Design the hollow shaft that joins motor, brake and strain wave gear in a robot joint, turning at up to 4,140 rpm with 0.96 N m and 127 N of thrust either way. The closed brake holds it with up to 1.37 N m. Positions run from its front end: a flexible bearing of 30 mm bore at 0 to 6 mm, to be forced oval by 0.21 mm in radius; a 30 mm bore ball bearing at 23 to 27; the motor's rotor, bore 30, bonded on against it from 27 to 41; a 25 mm bore ball bearing at 44 to 48; a brake hub with a 24.6 mm bore and flats 23.4 apart at 50.3 to 53.4; and an encoder hub with a 23.2 mm pilot and M23 × 0.5 thread, seated at 61. A 20 mm tube, turning at 41 rpm at most, runs through the shaft, its 20.6 mm collar must slide through at assembly, and a 20 × 26 × 4 mm lip seal sits in the front end.

The cam has to run true to the two bearings, and that fixes the order of work: turn, grind both journals, then hold the shaft on them and mill the oval. I use 42CrMo4 as sold, so no hardening distorts a thin tube.

The cam is 30.03 mm in mean diameter, a 0.03 mm press for the flexible bearing, against a 32 mm collar. Another 32 mm shoulder at 23 mm takes the rearward thrust into the front bearing; the rotor, bonded on behind that bearing, takes the forward thrust. The journals are 30.006 and 25.006 mm.

Inside, the bore is 25 mm over most of the front and 21 mm at the rear, where the tube's 20.6 mm collar just passes. The waist between the collars is 28 mm, so 1.5 mm of wall is left; the brake's 1.37 N m, more than the motor gives, makes only about 0.9 MPa of shear there. Two flats 23.36 mm apart drive the brake hub, and a 23.19 mm pilot centres the encoder hub ahead of its thread.

The part in build123d (millimetres):

```python
"""Rotor shaft. z runs rearward along its axis; its front end lies at z = 5."""

import math
from build123d import *

def polar(radius, angle):
    return radius * math.cos(math.radians(angle)), radius * math.sin(math.radians(angle))


fit = 0.04
lead_in = 0.3
close_fit = 0.01
journal_press = 0.006
gear_module = 0.21
cam_d = 30
wave_w = 6
gear_front = 5
cam_arcs = 16
stack_rear = 46
front_bearing = (30, 37)
rear_bearing = (25, 32)
bearing_w = 4
front_journal, rear_journal = front_bearing[0] + journal_press, rear_bearing[0] + journal_press
front_bearing_front = 28
wall_front = 49
front_bearing_rear = front_bearing_front + bearing_w
brake_gap = 0.2
pole_face = 61
armature_t = 2
disc_t = 1
lining_t = 0.5
counter_t = 1.5
armature_front = pole_face - brake_gap - armature_t
disc_front = armature_front - lining_t - disc_t
counter_rear = disc_front - lining_t
counter_front = counter_rear - counter_t
drive_d = 24.6
drive_flats = 23.4
brake_hub_front = counter_front
collar_d, waist_d, waist_front, waist_rear, waist_ramp, shoulder_d = 32, 28, 12, 26.5, 3, 27
shaft_bore, shaft_room_d, shaft_room_end, tube_seal_d, tube_seal_w = 21, 25, 44, 26, 4
tail_d = 23
tail_pilot_d = 23.2
tail_front = 66
tail_pilot_end = 67
shaft_end = 70.9
cam_rear, cam_press = gear_front + wave_w, 0.03  # the fit holds 840 N
cam_blank_d = cam_d + 2 * gear_module + 0.3
shaft_section = [
    (cam_blank_d, gear_front, 0.9), (cam_blank_d, cam_rear), (collar_d, cam_rear), (collar_d, waist_front), (waist_d, waist_front + waist_ramp),
    (waist_d, waist_rear - waist_ramp), (collar_d, waist_rear), (collar_d, front_bearing_front), (front_journal, front_bearing_front),
    (front_journal, front_bearing_rear), (front_bearing[0] - fit, front_bearing_rear + 0.5), (front_bearing[0] - fit, stack_rear, lead_in),
    (shoulder_d, stack_rear), (shoulder_d, wall_front), (rear_journal, wall_front), (rear_journal, brake_hub_front - 0.8),
    (drive_d - fit, brake_hub_front), (drive_d - fit, tail_front, 0.1), (tail_pilot_d - close_fit, tail_front),
    (tail_pilot_d - close_fit, tail_pilot_end), (tail_d, tail_pilot_end + 0.1), (tail_d, shaft_end, lead_in),
    (shaft_bore, shaft_end), (shaft_bore, shaft_room_end + 2), (shaft_room_d, shaft_room_end), (shaft_room_d, gear_front + tube_seal_w),
    (tube_seal_d, gear_front + tube_seal_w), (tube_seal_d, gear_front, lead_in)]


def corners(rows):
    """The (radius, z) points of a turned section, with its chamfers cut."""
    plain, points = [Vector(row[0] / 2, row[1]) for row in rows], []
    for k, row in enumerate(rows):
        if len(row) == 2:
            points.append(plain[k])
        else:
            points += [plain[k] + (other - plain[k]).normalized() * row[2] for other in (plain[k - 1], plain[(k + 1) % len(rows)])]
    return [(p.X, p.Y) for p in points]


def turned(rows):
    with BuildSketch(Plane.XZ) as sketch:
        Polygon(*corners(rows), align=None)
    return sketch.sketch


def cam_oval(mean_d, z=0.0):
    """The gear's wave, radius = mean + module x cos 2a, in arcs that follow it within 1 um."""
    step = 360 / cam_arcs
    on_wave = lambda a: polar(mean_d / 2 + gear_module * math.cos(math.radians(2 * a)), a)
    with BuildSketch(Plane.XY.offset(z)) as sketch:
        with BuildLine():
            for k in range(cam_arcs):
                ThreePointArc(*[on_wave((k + part) * step) for part in (-0.5, 0, 0.5)])
        make_face()
    return sketch.sketch


oval = cam_oval(cam_d + cam_press)
with BuildPart() as part:
    revolve(turned(shaft_section), Axis.Z)
    with BuildSketch(Plane.XY.offset(gear_front)):
        Circle(collar_d / 2)
        add(oval, mode=Mode.SUBTRACT)
    extrude(amount=wave_w, mode=Mode.SUBTRACT)
    with BuildSketch(Plane.XY.offset(brake_hub_front)):  # two flats drive the brake hub
        Circle(collar_d / 2)
        Rectangle(collar_d, drive_flats - fit, mode=Mode.SUBTRACT)
    extrude(amount=tail_front - brake_hub_front, mode=Mode.SUBTRACT)

result = part.part
```
